- First gear of the three-stage drive that tilts a robot's wrist; it sits on the servo motor.
- Motor: its 24 mm shaft ends in a bore of 14 mm, 26 mm deep. Distances below run outward from the shaft's end.
- Mating wheel: 129 teeth, module 1, 20° pressure angle, no profile shift. Its axis is 74 mm away, and its teeth lie from 4 to 22 mm.
- Torque: 12 N m continuous, 18.4 N m at peak (2,400 N m at the wrist over a ratio of 130.7), both ways.
- Speed: up to 2,610 rpm, in oil.
- The mesh needs 0.15 mm of backlash, shared equally by both gears.
- Number: 1,000 a year.

At module 1, a centre distance of 74 mm leaves 148 - 129 = 19 teeth. Their root circle is only 16.5 mm across, smaller than the motor's 24 mm shaft, so the gear can't be bored and slid over it. It gets a shank that is pressed into the shaft instead.

The shank is 24 mm long and ground to 14.03 mm. A press of 0.03 mm in a 24 mm shaft gives about 145 MPa. At a friction of 0.12 that holds some 130 N m, about seven times the peak, so no key is needed.

The teeth are 23 mm long against the wheel's 18 mm and overlap it at both ends, by 4 and 1 mm. Small errors in axial position then cost no contact width. At peak the tooth force is 18.4/0.0095 = 1.9 kN.

That calls for hard flanks over a tough core: 16MnCr5, turned, hobbed and case-hardened. Each tooth is cut 0.075 mm thin for its half of the backlash.

CAD program (CadQuery, mm):

```python
"""Pinion 5. z runs outward along the motor's axis; the end of the motor's shaft lies on z = 120, where the teeth begin."""

import math
import cadquery as cq


class Gear:
    def __init__(self, module, teeth, start, end, shift=0, pressure_angle=20):
        self.module = module
        self.teeth = teeth
        self.start = start
        self.end = end
        self.shift = shift
        self.pressure_angle = pressure_angle

    @property
    def tip(self):
        return self.module * (self.teeth + 2 + 2 * self.shift)

    @property
    def thinned(self):
        return BACKLASH[self.module] / 2


def polar(radius, angle):
    return radius * math.cos(math.radians(angle)), radius * math.sin(math.radians(angle))


PRESS = 0.03  # by which the shank is thicker than the bore in the motor's shaft
BACKLASH = {1: 0.15, 1.5: 0.15, 2: 0.19, 2.5: 0.19, 3: 0.2}  # of a mesh, by its module; half comes off each gear
PINION_5A = Gear(1, 19, 120, 143)
PINION_5_SHANK = (14, 24)
edge = 0.3


def teeth(gear):
    """The outline of a spur gear with involute teeth, the first of them on +x."""
    pressure, pitch_r = math.radians(gear.pressure_angle), gear.module * gear.teeth / 2
    base, root, tip = pitch_r * math.cos(pressure), gear.tip / 2 - 2.25 * gear.module, gear.tip / 2
    thick = gear.module * (math.pi / 2 + 2 * gear.shift * math.tan(pressure)) - gear.thinned

    def half(r):
        roll = math.acos(min(base / r, 1))
        return math.degrees(thick / (2 * pitch_r) + math.tan(pressure) - pressure - math.tan(roll) + roll)

    flank = [base + share * (tip - base) for share in (0, 0.1, 0.3, 0.6, 1)]  # two arcs along the flank
    step = 360 / gear.teeth
    outline = cq.Workplane("XY", origin=(0, 0, gear.start))
    for k in range(gear.teeth):
        foot = polar(root, k * step - half(base))
        outline = outline.lineTo(*foot) if k else outline.moveTo(*foot)
        up = [polar(r, k * step - half(r)) for r in flank]
        down = [polar(r, k * step + half(r)) for r in reversed(flank)]
        outline = (
            outline.lineTo(*up[0])
            .threePointArc(up[1], up[2])
            .threePointArc(up[3], up[4])
            .lineTo(*down[0])
            .threePointArc(down[1], down[2])
            .threePointArc(down[3], down[4])
            .lineTo(*polar(root, k * step + half(base)))
        )
    return outline.close()


gear = PINION_5A
diameter, length = PINION_5_SHANK

shank = (
    cq.Workplane("XY", origin=(0, 0, gear.start - length))
    .circle((diameter + PRESS) / 2)
    .extrude(length)
    .faces("<Z")
    .chamfer(edge)
)

result = teeth(gear).extrude(gear.end - gear.start).union(shank)
```
